Design the pivot pin that joins the two levers of a hand tile nipper. Take the pivot axis as z, with z = 0 where the levers lie face to face.

The upper lever is 5.5 mm thick, with an 8.0 mm bore chamfered to 8.6 mm on top and 8.4 mm below. It must swing 42° freely, with little rock, for the life of the tool. The lower lever is also 5.5 mm thick, with a 6.5 mm hole chamfered to 6.9 mm at both mouths. The pin must stay fast in it.

A hard bite puts 2,350 N across the joint. The moment at z = 0 is 9,750 N·mm for a bite centred at z = 5 and 21,400 N·mm for one at z = 11, partly taken by the levers' faces. When the levers hit their closing stop, the cross force is 2,900 N.

Tile passes over the joint, so nothing may stand higher than z = 9.5. Expect grit and damp. Quantity: 50,000 a year.

One lever must turn and the other must not, so the pin has a step. The shoulder is 7.9 mm across and 5.65 mm long: 0.1 mm of play in the bore and 0.15 mm along the axis. Setting the tail clamps only the lower lever, between the shoulder and the second head, and can't pinch the upper one.

The tail is knurled, 6.55 mm across, and pressed in 0.05 mm tight. Its end is then spun to a head 9.5 mm wide and 2 mm high.

At the step the shear is 2,900 / 33.7 = 86 MPa. A bite at z = 5 puts 9,750 / 27.6 = 353 MPa of bending on the pin if it carries the whole moment, against an estimated 500 MPa for cold-worked 23MnB4. A bite at z = 11 is too much for the pin alone, so the levers' faces must share it; that needs a test.

The top head is 10 mm wide and 2.5 mm high, ending at z = 8.15. The diameters only step down from it, so the blank can be cold-headed from wire.

The model, in FreeCAD:

```python
"""Rivet. The shoulder stands on z = 0. Before it is set, the tail is longer and has a lead-in, with the same volume."""

import FreeCAD as App
import Part
from FreeCAD import Vector

plate_t = 5.5
head_d, head_h, head_r, root_r = 10, 2.5, 0.8, 0.2
bore_d, bore_play, end_play = 8, 0.1, 0.15
tail_d, tail_tight, tail_lead = 6.5, 0.05, 0.5  # the knurled tail is pressed into the lower lever
spun_d, spun_h = 9.5, 2  # its end is then spun to a second head
set_tail = True

neck, shoulder, tail = plate_t + end_play, (bore_d - bore_play) / 2, (tail_d + tail_tight) / 2
roots = ((shoulder, neck), (tail, 0))  # radius and height


def circles(shape, places):
    return [
        e for e in shape.Edges
        if isinstance(e.Curve, Part.Circle)
        and any(abs(e.Curve.Radius - r) < 1e-4 and abs(e.Curve.Center.z - z) < 1e-4 for r, z in places)
    ]


end_r = spun_d / 2 if set_tail else tail
end_h = spun_h if set_tail else spun_h * (spun_d / 2 / tail) ** 2

part = Part.makeCylinder(head_d / 2, head_h, Vector(0, 0, neck)).multiFuse([
    Part.makeCylinder(shoulder, neck),
    Part.makeCylinder(tail, plate_t, Vector(0, 0, -plate_t)),
    Part.makeCylinder(end_r, end_h, Vector(0, 0, -plate_t - end_h)),
]).removeSplitter()

part = part.makeFillet(head_r, circles(part, [(head_d / 2, neck + head_h)]))
part = part.makeFillet(root_r, circles(part, roots))
end = circles(part, [(end_r, -plate_t - end_h)])

result = part.makeFillet(head_r, end) if set_tail else part.makeChamfer(tail_lead, end)
Part.show(result)
```
